The cable hose from a robot's turret to its shoulder makes a free loop beside the arm. It needs a fixed point well above the turret's edge, or the arm would rub on it.

The turret offers an upright pad, 22 mm wide and 32 high, with two M5 threads 20 mm apart, one above the other. Taking the pad's centre as datum, the hose must be held 120 mm up and 12 mm towards the robot's front, in the plane of the pad. It leans there: a line square across it falls by 40° towards the rear. The clamp is a bought saddle with two M4 screws 35 mm apart on that line. When the arm leans far back, it passes behind the clamp, 6 mm inside the plane of the pad.

Hose and motion pull with up to 20 N in any direction. The stay is outdoors of all covers, in oil mist.

Pad and clamp lie in one plane, so a flat strip does the job without a bend. It is laser cut from 3 mm DC01 sheet and zinc-plated.

The foot copies the pad, 22 mm wide, with two 5.5 mm holes. From there the strip rises and widens into a head 50 mm long, turned by 40° to suit the lean of the hose. The saddle's two M4 screws go into threads in the sheet itself, so nobody has to hold nuts behind it. They must be no longer than 8 mm: past the saddle's 1.8 mm tab and the sheet they then stand out by 3.2 mm, which leaves 2.8 mm to the arm.

A pull square to the sheet is the worst case. It bends the strip at the upper screw with 20 N × 110 mm = 2,200 N mm. Beside the hole 16.5 mm of width is left, with a section modulus of 16.5 × 3² / 6 = 25 mm³, so the stress is about 89 MPa, below what this steel bears. The corner where the strip starts to lean has a 30 mm radius, and the outer corners are rounded by 5 mm.

The part in build123d (millimetres):

```python
"""Hose stay. The pad's centre is the origin and the sheet's back lies on z = 0; x runs to the robot's rear and y runs down."""

import math
from dataclasses import dataclass
from build123d import *

SHOULDER_X, SHOULDER_Z = -185, 355
ARM_LENGTH = 590
SHOULDER_FORWARD, SHOULDER_BACK = 140, 85  # from upright
LEAD_IN = 0.5
SPOT = 2  # depth of a spot face in a casting
SEAM = 1  # between castings that turn on each other
ZERO_PIN = 4  # the pin or key that joins the two sides of an axis at its zero
GASKET_GAP = 0.8
METRIC = {2: (0.4, 2.4, 3.8, 1.5), 3: (0.5, 3.4, 5.5, 2.5), 4: (0.7, 4.5, 7, 3), 5: (0.8, 5.5, 8.5, 4), 6: (1, 6.6, 10, 5),
          8: (1.25, 9, 13, 6), 10: (1.5, 11, 16, 8), 12: (1.75, 14, 18, 10)}
DRUM_R = 154
DRUM_TOP = 169
WAIST_ZERO_R, WAIST_LUG_R, WAIST_LUG = 162, 168, (20, 14)  # mastering lugs on the far side
WAIST_MOTOR_Z = 212
DUCT_HALF, DUCT_TOP = 58, 260
DUCT_WALL = (88, 97)
CUP_DRAINS, CUP_DRAIN_Z, CUP_SUMP_R = (38, 60), 208.5, 73  # through the ledge to the far side
TURRET_CEILING = 201
MOTOR_Y = 18  # faces of motors 2 and 3
JOINT_Y = 90  # middle of the shoulder and elbow seams
LEDGE_BOSS_R = 118
LEDGE_BOSS_ANGLE = 42
LEDGE_BOSS_Z = 218
EYE_THREAD = (10, 17)
EYE_Y = 128
EYE_BOSS_D = 27
EYE_SEAT_Z = TURRET_CEILING + EYE_THREAD[1] + 2  # the shanks end inside the ledge, clear of the harness under it
FAR_EYE_R, FAR_EYE_ANGLES = 122, (48, 105)  # with the near eye, these two stand round the centre of gravity
ZERO_LUG, ZERO_OUT = (23, 28, 20), 9  # mastering lugs of axes 2 and 3, and their holes' distance from the seam
ARM_R2 = 110
ARM_R3 = 97
SEAM_R2, SEAM_R3 = 100, 92
ARM_FAR = 162
ARM_WALL = 8
ARM_DRAINS = (90, 135, 180, 225, 270), (90, 135)  # round each hub, where some pose brings it lowest
CAP_R = 78
CAP_TIP_R = 40
CAP_LENGTH = 135
BUFFER_SLOT = (27, 31)
STOP_R2 = 118
STOP_PAST = 11


def plane(origin, z, x=(1, 0, 0)):
    return Plane(origin=origin, x_dir=x, z_dir=z)


def near(y, x=0, z=0):
    """A plane that faces -y; its sketch coordinates are x and z."""
    return plane((x, y, z), (0, -1, 0))


def far(y, x=0, z=0):
    """A plane that faces +y; its sketch coordinates are x and -z."""
    return plane((x, y, z), (0, 1, 0))


def turned_over(on):
    return plane(on.origin, -on.z_dir, on.x_dir)


def polar(r, angle, centre=(0, 0)):
    return centre[0] + r * math.cos(math.radians(angle)), centre[1] + r * math.sin(math.radians(angle))


def circle_of(d, count, start=0):
    return [polar(d / 2, start + 360 * k / count) for k in range(count)]


def corners_of(w, h, centre=(0, 0)):
    return [(centre[0] + a * w / 2, centre[1] + b * h / 2) for a, b in ((-1, -1), (1, -1), (1, 1), (-1, 1))]


def outline(points, on=Plane.XY):
    """A face through corners (x, y) or (x, y, radius); ("arc", x, y) is a point on an arc between its neighbours."""
    nodes = []
    for k, p in enumerate(points):
        if p[0] == "arc":
            nodes.append((Vector(*p[1:]), True))
        elif len(p) == 3 and p[2]:
            corner = Vector(*p[:2])
            a, b = ((Vector(*q[:2]) - corner).normalized() for q in (points[k - 1], points[(k + 1) % len(points)]))
            half = math.radians(a.get_angle(b)) / 2
            crown = corner + (a + b).normalized() * (p[2] / math.sin(half) - p[2])
            nodes += [(corner + a * (p[2] / math.tan(half)), False), (crown, True), (corner + b * (p[2] / math.tan(half)), False)]
        else:
            nodes.append((Vector(*p[:2]), False))
    edges = []
    for k, (start, on_arc) in enumerate(nodes):
        after, curved = nodes[(k + 1) % len(nodes)]
        if curved:
            edges.append(Edge.make_three_point_arc(start, after, nodes[(k + 2) % len(nodes)][0]))
        elif not on_arc and (after - start).length > 1e-6:
            edges.append(Edge.make_line(start, after))
    face = Face(Wire(edges))
    return on * (face if face.normal_at().Z > 0 else Face(Wire([e.reversed() for e in edges[::-1]])))


def oblong(w, h, r=0, centre=(0, 0), on=Plane.XY):
    return outline([(*p, r) for p in corners_of(w, h, centre)], on)


def disc(d, centre=(0, 0), on=Plane.XY):
    return on * Face(Wire.make_circle(d / 2, Plane(origin=(*centre, 0))))


@dataclass
class Holes:
    """Like holes that go into the plane "on". A sink (diameter, height) is the counterbore or spot face above it."""
    note: str
    on: Plane
    at: list
    d: float
    depth: float
    kind: str = "drill"  # or "tap", "ream"
    through: bool = False
    sink: tuple = None
    fine: float = None

    @property
    def pitch(self):
        return self.fine or METRIC[self.d][0]

    @property
    def drill(self):
        return round(self.d - self.pitch + 0.01, 1) if self.kind == "tap" else self.d - 0.2 if self.kind == "ream" else self.d

    @property
    def drill_depth(self):
        return self.depth + (0 if self.through or self.kind == "drill" else 3 * self.pitch if self.kind == "tap" else 1)

    def places(self, lift=0):
        return [self.on.location * Pos(*p, lift) for p in self.at]

    def from_behind(self):
        """The same through holes, seen from their other end."""
        return Holes(self.note, turned_over(self.on.offset(-self.depth)), [(x, -y) for x, y in self.at], self.d, self.depth, self.kind, True, fine=self.fine)

    def threads(self):
        return [{"male": False, "d": self.d, "pitch": self.pitch, "from": a.position, "to": b.position}
                for a, b in zip(self.places(), self.places(-self.depth)) if self.kind == "tap"]

    def cutters(self):
        r, core = self.d / 2, self.drill / 2
        top = [(0, self.sink[1]), (self.sink[0] / 2, self.sink[1]), (self.sink[0] / 2, 0), (r, 0)] if self.sink else [(0, 0), (r, 0)]
        point = [(core, -self.depth), (core, -self.drill_depth), (0, -self.drill_depth - 0.6 * core)]
        tool = Solid.revolve(outline(top + [(r, -self.depth)] + ([(0, -self.depth)] if self.through else point), Plane.XZ), 360, Axis.Z)
        return [place * tool for place in self.places()]


@dataclass
class Seat:
    """A stepped bore that goes into the plane "on": steps (diameter, depth), or (diameter, depth, "fit") with a lead-in."""
    note: str
    on: Plane
    steps: list

    def threads(self):
        return []

    def cutters(self):
        profile, mouth = [(0, 0)], 0
        for d, depth, *fit in self.steps:
            profile += [(d / 2 + LEAD_IN, -mouth), (d / 2, -mouth - LEAD_IN)] if fit else [(d / 2, -mouth)]
            profile.append((d / 2, -depth))
            mouth = depth
        return [self.on.location * Solid.revolve(outline(profile + [(0, -mouth)], Plane.XZ), 360, Axis.Z)]


@dataclass
class Slot:
    """A round-ended slot that goes into the plane "on", between two centres on its x."""
    note: str
    on: Plane
    ends: tuple
    width: float
    depth: float

    def places(self, lift=0):
        return [self.on.offset(lift).location]

    def threads(self):
        return []

    def cutters(self):
        a, b = self.ends
        return [Solid.extrude(oblong(abs(b - a) + self.width, self.width, self.width / 2, ((a + b) / 2, 0), self.on), -self.on.z_dir * self.depth)]


def clear(note, on, at, thread, depth, sink=None):
    """Through holes for screws of that thread."""
    return Holes(note, on, at, METRIC[thread][1], depth, through=True, sink=sink)


def machine(*features):
    for feature in features:
        add(feature.cutters(), mode=Mode.SUBTRACT)


def up(z):
    return Plane.XY.offset(z)


def down(z):
    return turned_over(up(z))


@dataclass
class Servo:
    """An AC servo with brake and absolute encoder. Its face lies on z = 0 and its shaft points to +z."""
    watts: int
    frame: float
    ends: tuple  # of the stator, the brake and the encoder
    flange: float
    pilot: float
    circle: float
    screw: int
    shaft: float
    shaft_length: float
    sockets: tuple = ()  # mouths of the power and the encoder socket

    @property
    def holes(self):
        return circle_of(self.circle, 4, 45)


MAIN_SERVO = Servo(2000, 100, (103, 126, 164), 10, 95, 115, 8, 19, 35, (plane((72, 0, -84), (1, 0, 0), (0, 0, 1)), plane((52, 0, -149), (1, 0, 0), (0, 0, 1))))
PILOT_H = 3


@dataclass
class Cycloid:
    """A two-stage cycloidal reducer, 121 to 1, in the frame of its motor."""
    pilot: float
    flange_d: float
    flange_t: float
    circle: float
    screw: int
    body: float
    out_d: float
    out_z: float
    out_circle: float
    out_screw: int
    crank_teeth: int
    face_ring: float  # bore of the O-ring in the carrier's face

    @property
    def case_holes(self):
        return circle_of(self.circle, 12)

    @property
    def out_holes(self):
        return [polar(self.out_circle / 2, group + a) for group in (60, 180, 300) for a in (-26, 0, 26)]

    @property
    def cranks(self):
        return circle_of(PINION_MODULE * (PINION_TEETH + self.crank_teeth), 3)


MAIN_CYCLOID = Cycloid(140, 176, 18, 160, 8, 144, 124, 112, 100, 10, 54, 80)
ELBOW_CYCLOID = Cycloid(118, 146, 14, 133, 6, 120, 105, 106, 84, 8, 45, 66)
CASE_Z = 66
OUT_PILOT = 4
OUT_PLATE = 15
GEAR_WALL, GEAR_WALL_RIM = 15, 22  # between the motor and the gear room
PINION_MODULE = 1
PINION_TEETH = 18
SLEEVE_D = 35
SLEEVE_Z = (4, 39)
PINION_Z = (52, 62)
PINION_SEAL = (35, 52, 7)
WAIST_DRIVE = down(WAIST_MOTOR_Z)
SHOULDER_DRIVE = plane((SHOULDER_X, MOTOR_Y, SHOULDER_Z), (0, 1, 0), (0, 0, -1))
ARM_HUBS = [far(MOTOR_Y), plane((ARM_LENGTH, MOTOR_Y, 0), (0, 1, 0), (-1, 0, 0))]  # the drives of shoulder and elbow, in the arm's frame
PLATE_T = 3
LOOP_R = 120
LOOP_ENDS = (-40, -32)
SADDLE_SPAN = 35
ARM_CLIP = 15
CEILING_WAY_R, CEILING_CLIP_ANGLES = 108, (28, 72)  # the arm's wires and air stay under the turret's ceiling as far as their gland
LEAD_GROMMET = 20
LEAD_GROMMET_Y = -20
CUP_CLIP_R, CUP_CLIP_ANGLE = 74, -82
ARM_CLIP_X = 126
ARM_CLIP_Y = 133
GLAND_THREAD = 25
TURRET_GLAND_AT = (152.5, 105, 188)  # radius, bearing, height
HOSE_STAY, HOSE_PAD, HOSE_CLAMP = far(WAIST_LUG_R, 26, 190), (22, 32, 5), Pos(-12, -120) * Rot(0, 0, 40)  # it carries the shoulder's hose clear of the arm
ARM_EARTH = (ARM_CLIP_X, -18)
GUARD_Y = 52
GUARD_X = (-34, 10)
GUARD_FOOT = 17


def clip_reach(d):
    """From a P-clip's bundle to its screw."""
    return d / 2 + 5.5


LEDGE_BOSSES = [polar(LEDGE_BOSS_R, side * LEDGE_BOSS_ANGLE - 90) for side in (-1, 1)]
EYE_BOSSES = [(0, -EYE_Y)] + [polar(FAR_EYE_R, a) for a in FAR_EYE_ANGLES]


def stop_seats(face, r, zero, limits):
    """Planes on a link's face, each at the struck end of a buffer, with x along it."""
    seats = []
    for side, limit in zip((-1, 1), limits):
        angle = zero + side * (limit + STOP_PAST)
        seats.append(Plane(face.location * Pos(*polar(r, angle)) * Rot(0, 0, angle + side * 90)))
    return seats


SHOULDER_FACE = far(JOINT_Y - SEAM / 2, SHOULDER_X, SHOULDER_Z)
SHOULDER_STOPS = stop_seats(SHOULDER_FACE, STOP_R2, -90, (SHOULDER_FORWARD, SHOULDER_BACK))


def drive_features(name, drive, motor, unit, depth, plugs):
    """Seats and threads for a motor and its cycloidal reducer; depth: from the motor's face to the end of the barrel."""
    face, recess = turned_over(drive), depth - CASE_Z
    steps = [(unit.flange_d + 2, recess)] * (recess > 0) + [(unit.pilot, depth - PINION_Z[0] + 2, "fit")]  # bored on past the crank gears
    return {
        f"{name} motor seat": Seat("motor pilot and seal seat", face,
                                   [(motor.pilot, PILOT_H + 0.5, "fit"), (PINION_SEAL[1], SLEEVE_Z[0] + PINION_SEAL[2], "fit"), (SLEEVE_D + 7, GEAR_WALL)]),
        f"{name} motor": Holes("motor screws", face, motor.holes, motor.screw, 13, "tap"),
        f"{name} grease": Holes("grease ports", face.offset(-SPOT), [polar(unit.pilot / 2 - 8, a) for a in plugs], 8, GEAR_WALL_RIM - SPOT, "tap", True, (14, 4), 1),
        f"{name} case seat": Seat("reducer seat", drive.offset(depth), steps),
        f"{name} case": Holes("reducer screws", drive.offset(CASE_Z), unit.case_holes, unit.screw, 14, "tap"),
    }


def carrier_screws(drive, unit, grip=OUT_PLATE, sink=None):
    return clear("carrier screws", drive.offset(unit.out_z + grip), unit.out_holes, unit.out_screw, grip, sink)


def buffer_screws(face, seats):
    return Holes("buffer screws", face, [tuple(face.to_local_coords(seat.from_local_coords((BUFFER_SLOT[1], 0))))[:2] for seat in seats], 5, 11, "tap")


def zero_hole(on, at, depth, through=True):
    return Holes("mastering hole", on, [at], ZERO_PIN, depth, "ream", through)


def radial(r, angle, z=0):
    """A plane that looks away from the waist's axis; its y is up."""
    return plane((*polar(r, angle), z), (*polar(1, angle), 0), (*polar(1, angle + 90), 0))


FLOOR_SCREWS, CEILING_SCREWS = ([polar(LOOP_R + side * SADDLE_SPAN / 2, angle) for side in (-1, 1)] for angle in LOOP_ENDS)
CUP_FLOOR = WAIST_MOTOR_Z - 1
DECK_SCREWS = corners_of(50, 2 * DUCT_HALF - 14, (107, 0))
GUARD_SCREWS = [(x, GUARD_Y + GUARD_FOOT - 5.5) for x in (GUARD_X[0] + 12, GUARD_X[1] - 8)]
DECK, TURRET_GLAND = up(DUCT_TOP - GASKET_GAP), radial(*TURRET_GLAND_AT)
LEAD_NOTCH = Plane(origin=(0, LEAD_GROMMET_Y, DECK.origin.Z))
CEILING = down(TURRET_CEILING)


def overhead(places):
    """Places in the plan, as a plane that looks down sees them."""
    return [(x, -y) for x, y in places]


TURRET = {
    **drive_features("waist", WAIST_DRIVE, MAIN_SERVO, MAIN_CYCLOID, CASE_Z, (70, 180)),
    **drive_features("shoulder", SHOULDER_DRIVE, MAIN_SERVO, MAIN_CYCLOID, JOINT_Y - SEAM / 2 - MOTOR_Y, (0, 270)),
    "stops": buffer_screws(SHOULDER_FACE, SHOULDER_STOPS),
    # The robot is lifted on all three eyes, each ring in the plane of its leg, by a sling with padded legs of 1.5 m, within 15 degrees of upright.
    # Transport pose: no tool, waist at zero, shoulder 60 degrees back from upright, elbow 70 down from square, forearm rolled 90.
    "eyes": Holes("eye bolts", up(EYE_SEAT_Z), EYE_BOSSES, EYE_THREAD[0], EYE_SEAT_Z - TURRET_CEILING, "tap", True, (EYE_BOSS_D + 1, SPOT + 1)),
    # set screws close the spare threads, which take a user's brackets and are no lifting points
    "bosses": Holes("spare threads", up(LEDGE_BOSS_Z), LEDGE_BOSSES, 8, LEDGE_BOSS_Z - TURRET_CEILING, "tap", True),
    "notch": Slot("notch for the lead grommet", LEAD_NOTCH, (DUCT_WALL[0] - 2, DUCT_WALL[1] + 2), LEAD_GROMMET, LEAD_GROMMET),
    "deck": Holes("deck screws", DECK, DECK_SCREWS, 4, 9, "tap"),
    "guard": Holes("motor guard screws", up(CUP_FLOOR), GUARD_SCREWS, 4, 8, "tap"),
    "saddle": Holes("trunk clip", CEILING, overhead(CEILING_SCREWS), 4, 8, "tap"),
    "clips": Holes("ceiling clips", CEILING, overhead(polar(CEILING_WAY_R + clip_reach(ARM_CLIP), a) for a in CEILING_CLIP_ANGLES), 5, 8, "tap"),
    "cup clip": Holes("lead clip", up(DUCT_TOP), [polar(CUP_CLIP_R, CUP_CLIP_ANGLE)], 5, 8, "tap"),
    "gland": Holes("conduit gland", TURRET_GLAND, [(0, 0)], GLAND_THREAD, 12, "tap", True, (38, 2), 1.5),
    "stay": Holes("hose stay", HOSE_STAY, [(0, -10), (0, 10)], 5, 9, "tap"),
    "sumps": Holes("sumps of the cup", up(CUP_FLOOR), [polar(CUP_SUMP_R, a) for a in CUP_DRAINS], 10, 5),
    **{f"cup drain {a}": Holes("drain of the cup", radial(DRUM_R, a, CUP_DRAIN_Z), [(0, 0)], 6.8, DRUM_R - CUP_SUMP_R) for a in CUP_DRAINS},
    "waist zero": zero_hole(down(DRUM_TOP + SEAM), (0, -WAIST_ZERO_R), WAIST_LUG[1] + 1),
    "shoulder zero": zero_hole(SHOULDER_FACE, (0, -SEAM_R2 - ZERO_OUT), ZERO_LUG[2]),
    "drain": Holes("drain of the ring", near(MOTOR_Y + 1), [(-163, 207)], 8, GEAR_WALL_RIM, through=True, sink=(8, 8)),
}
CAP_SEATS = [hub.offset(ARM_FAR + 1 - MOTOR_Y) for hub in ARM_HUBS]
CAP_SCREWS = [polar(CAP_R - 5, a) for a in (-145, -75, 75, 145)] + [polar(CAP_TIP_R - 5, a, (CAP_LENGTH, 0)) for a in (-55, 55)]


def hub_seat(hub, unit):
    mouth = JOINT_Y + SEAM / 2 - MOTOR_Y
    heads = CASE_Z + unit.flange_t + unit.screw + 2
    return Seat("carrier seat", turned_over(hub.offset(mouth)),
                [(unit.flange_d + 4, heads - mouth), (unit.body + 4, unit.out_z - OUT_PILOT - mouth), (unit.out_d, unit.out_z - mouth, "fit")])


SUMP = (60, 6)  # the grease pocket in the middle of each hub
UPPER_ARM = {"earth": Holes("earth screw", ARM_HUBS[1].offset(ARM_CLIP_Y - MOTOR_Y), [ARM_EARTH], 5, 8, "tap")}
for name, hub, seat, unit in zip(("shoulder", "elbow"), ARM_HUBS, CAP_SEATS, (MAIN_CYCLOID, ELBOW_CYCLOID)):
    UPPER_ARM[f"{name} seat"] = hub_seat(hub, unit)
    UPPER_ARM[f"{name} carrier"] = carrier_screws(hub, unit)
    UPPER_ARM[f"{name} grease"] = Holes("grease outlet", hub.offset(unit.out_z + OUT_PLATE + SPOT), [(0, 0)], 8, OUT_PLATE + SPOT - SUMP[1], "tap", True, fine=1)
    UPPER_ARM[f"{name} cover"] = Holes("cover screws", seat, CAP_SCREWS, 4, ARM_WALL + 1, "tap", True)
    UPPER_ARM[f"{name} clip"] = Holes("cable clip", hub.offset(ARM_CLIP_Y - MOTOR_Y), [(ARM_CLIP_X, clip_reach(ARM_CLIP))], 5, 8, "tap")
for name, seam in (("shoulder", SEAM_R2), ("elbow", SEAM_R3)):
    UPPER_ARM[f"{name} zero"] = Slot("mastering groove", UPPER_ARM[f"{name} seat"].on, (seam - 6, seam + 16), ZERO_PIN, 3)
for name, hub, r, angles in zip(("shoulder", "elbow"), ARM_HUBS, (ARM_R2, ARM_R3), ARM_DRAINS):
    UPPER_ARM[f"{name} drains"] = Holes("drains", hub.offset(ARM_FAR - MOTOR_Y), [polar(r - ARM_WALL - 3.5, a) for a in angles], 6, ARM_WALL + 4, through=True)


def blank(face, thickness, *cuts):
    """A flat piece: cuts are faces, or (diameter, places) for round holes."""
    with BuildPart() as sheet:
        extrude(face, thickness)
        for cut in cuts:
            for hole in [cut] if isinstance(cut, Face) else [disc(cut[0], at) for at in cut[1]]:
                extrude(hole, thickness, mode=Mode.SUBTRACT)
    return sheet.part


HOSE_STAY_HOLES = {"clamp": Holes("clamp screws", Plane(HOSE_CLAMP).offset(PLATE_T), circle_of(SADDLE_SPAN, 2), 4, PLATE_T, "tap", True)}


def hose_stay_blank():
    half, low = HOSE_PAD[0] / 2, HOSE_PAD[1] / 2
    head = [(*tuple((HOSE_CLAMP * Pos(x, y)).position)[:2], 5) for x, y in ((-25, 9), (-25, -9), (25, -9))]
    return blank(outline([(half, low, 5), (-half, low, 5), (-half, -3 * low, 30), *head]), PLATE_T, (METRIC[5][1], TURRET["stay"].at))


with BuildPart() as stay:
    add(hose_stay_blank())
    machine(*HOSE_STAY_HOLES.values())

result = stay.part
```
